Between the two stages of a right-angle gear motor, one short shaft takes the drive from a bevel wheel and passes it to a helical wheel with 71 left-hand teeth (normal module 1.25, helix 20.36 degrees, shift -0.3, face 20 mm) at 58 mm centres and a ratio of 4.44. From the helical wheel's mid-plane, one 30202 tapered bearing (15 mm bore, inner ring 11 wide) starts 12 mm to one side; on the other side the bevel wheel, bored 16 mm for a 5 x 5 x 16 key, lies from 20 to 40 mm, and a second 30202 follows directly. Expect 22.5 Nm in a jam, about 420 rpm in oil, and 20,000 shafts a year.

The ratio asks for 71 / 4.44 = 16 teeth. With a shift of +0.3 their root circle is 19 mm, so a separate pinion on a 16 mm shaft would have only 1.5 mm under its teeth and no room for a keyway. Teeth and shaft are therefore one piece of 20MnCr5.

- The teeth are 22 mm wide, 1 mm over the wheel at each end.
- The body beside them is 18.8 mm, just under the root circle, so the hob runs out without marking it. It also forms the shoulders for the bevel wheel and the near bearing.
- The bevel seat is 16.02 mm for a cold press fit and ends 0.5 mm inside the wheel, so the bearing clamps the wheel.
- The journals are 15.01 mm, with short cones to start the bearings.

Under the keyseat 13 mm remain: 22,500 / (π/16 x 13³) = 52 MPa in torsion. The shaft is turned from bar, hobbed and case-hardened; centre holes let journals and wheel seat be ground on one axis.

The part in CadQuery (millimetres):

```python
"""Pinion shaft, along Z: the helical wheel's mid-plane lies at z = 7, and the bevel wheel toward -Z."""

from math import acos, atan, cos, degrees, pi, radians, sin, tan
import cadquery as cq

EDGE, LEAD_IN = 0.5, 20  # how far inside the bevel wheel its seat ends, and the angle of the cones that bearings and wheel are pushed over
SEAT, SHRINK = 0.01, 0.04  # the shaft's over size under a bearing (k6), and twice that under the bevel wheel
PRESSURE_ANGLE, SHIFT, THINNING = 20, 0.3, 0.075  # two thinned teeth give 0.15 of backlash
MODULE, PINION_TEETH, WHEEL_TEETH = 1.25, 16, 71
CENTRES = 58
PINION_FACE = 22
HELIX = degrees(acos(MODULE * (PINION_TEETH + WHEEL_TEETH) / 2 / CENTRES))
PINION_TIP = MODULE * (PINION_TEETH / cos(radians(HELIX)) + 2 + 2 * SHIFT)
TAPER_BEARING = (15, 35, 11.75)
CONE_W = 11
SIDE = 47
WALL = 3.5
POCKET_DEPTH = 24.5
FLOOR = SIDE - POCKET_DEPTH - WALL
MESH_Z = 7
BEVEL_KEY = (5, 5, 16, 3, 2.3)
WHEEL_FRONT = 8
WHEEL_MOUNT = 28
MOTOR_OFFSET = 5
BEVEL_BORE = 16
LAY_NEAR, LAY_FAR, LAY_D = FLOOR, -MOTOR_OFFSET - WHEEL_MOUNT, 18.8
BEVEL_KEY_Z = -MOTOR_OFFSET - (WHEEL_FRONT + WHEEL_MOUNT) / 2
CENTRE_HOLE = 2.5
LAY_ENDS = (LAY_FAR - CONE_W, LAY_NEAR + CONE_W)
PINION_SHAFT = (LAY_ENDS[0], [(TAPER_BEARING[0] + SEAT, LAY_FAR + EDGE), (BEVEL_BORE + SHRINK / 2, -MOTOR_OFFSET - WHEEL_FRONT),
                              (LAY_D, LAY_NEAR), (TAPER_BEARING[0] + SEAT, LAY_ENDS[1])], 0.15, dict.fromkeys((*LAY_ENDS, LAY_FAR + EDGE), 0.7))


def turned(profile):
    """Revolves an outline of (diameter, z) about Z."""
    return (
        cq.Workplane("XZ")
        .polyline([(d / 2, z) for d, z in profile])
        .close()
        .revolve(360, (0, 0, 0), (0, 1, 0))
    )


def stepped(z, steps, edge=EDGE, cones=()):
    """The outline of a shaft with its ends and shoulders chamfered, or led in by a cone."""
    def corner(at, rise):
        if at in cones and rise > 0:
            return cones[at], cones[at] / 2 / tan(radians(LEAD_IN))
        return (2 * edge, edge) if rise > 3 * edge else (0, 0)

    sizes, outline = [0, *[d for d, _ in steps], 0], []
    for (d, end), before, after in zip(steps, sizes, sizes[2:]):
        first, last = corner(z, d - before), corner(end, d - after)
        outline += dict.fromkeys([(d - first[0], z), (d, z + first[1]), (d, end - last[1]), (d - last[0], end)])
        z = end
    return outline


def keyseat(key, d, z):
    return (
        cq.Workplane("YZ", origin=(d / 2 - key[3], 0, z))
        .slot2D(key[2], key[0], 90)
        .extrude(key[1])
    )


def tooth_gap(teeth, module, shift, helix, thinning=THINNING):
    """The gap between two involute teeth, square to the axis, centred on +X."""
    normal, r = radians(PRESSURE_ANGLE), teeth * module / cos(radians(helix)) / 2
    base = r * cos(atan(tan(normal) / cos(radians(helix))))
    root, top = r - module * (1.25 - shift), r + module * (1.1 + shift)

    def flank(radius, side):
        pitch, here = acos(base / r), acos(min(base / radius, 1))
        half = (pi / 2 - 2 * shift * tan(normal)) / teeth + thinning / 2 / r + (tan(here) - here) - (tan(pitch) - pitch)
        return radius * cos(half), side * radius * sin(half)

    start = root + 0.25 * module
    radii = [start + (top - start) * k / 5 for k in range(6)]
    outline = (
        cq.Workplane("XY")
        .spline([flank(radius, -1) for radius in radii])
        .lineTo(top + module / 2, 0)
        .lineTo(*flank(top, 1))
        .spline([flank(radius, 1) for radius in reversed(radii)])
        .threePointArc((root, 0), flank(start, -1))
        .close()
    )
    return cq.Face.makeFromWires(outline.val())


def helical_teeth(teeth, shift, tip, face, hand):
    """A toothed cylinder about z = 0, where a gap lies on +X."""
    twist = hand * degrees(2 * face * sin(radians(HELIX)) / (teeth * MODULE))
    gap = tooth_gap(teeth, MODULE, shift, HELIX)
    origin, axis = cq.Vector(0, 0, 0), cq.Vector(0, 0, 1)
    disc = cq.Face.makeFromWires(cq.Wire.makeCircle(tip / 2, origin, axis))
    gaps = [gap.rotate(origin, axis, 360 * k / teeth) for k in range(teeth)]
    section = disc.cut(*gaps).Faces()[0].rotate(origin, axis, -twist / 2)
    solid = cq.Solid.extrudeLinearWithRotation(section, origin, cq.Vector(0, 0, face), twist)
    return cq.Workplane(obj=solid).translate((0, 0, -face / 2))


teeth = helical_teeth(PINION_TEETH, SHIFT, PINION_TIP, PINION_FACE, 1)
(start, end), centre = LAY_ENDS, 2 * CENTRE_HOLE * tan(radians(30))
pinion = (
    turned([(0, start + CENTRE_HOLE), (centre, start), *stepped(*PINION_SHAFT), (centre, end), (0, end - CENTRE_HOLE)])
    .union(teeth.translate((0, 0, MESH_Z)))
    .cut(keyseat(BEVEL_KEY, BEVEL_BORE, BEVEL_KEY_Z))
)

result = pinion
```
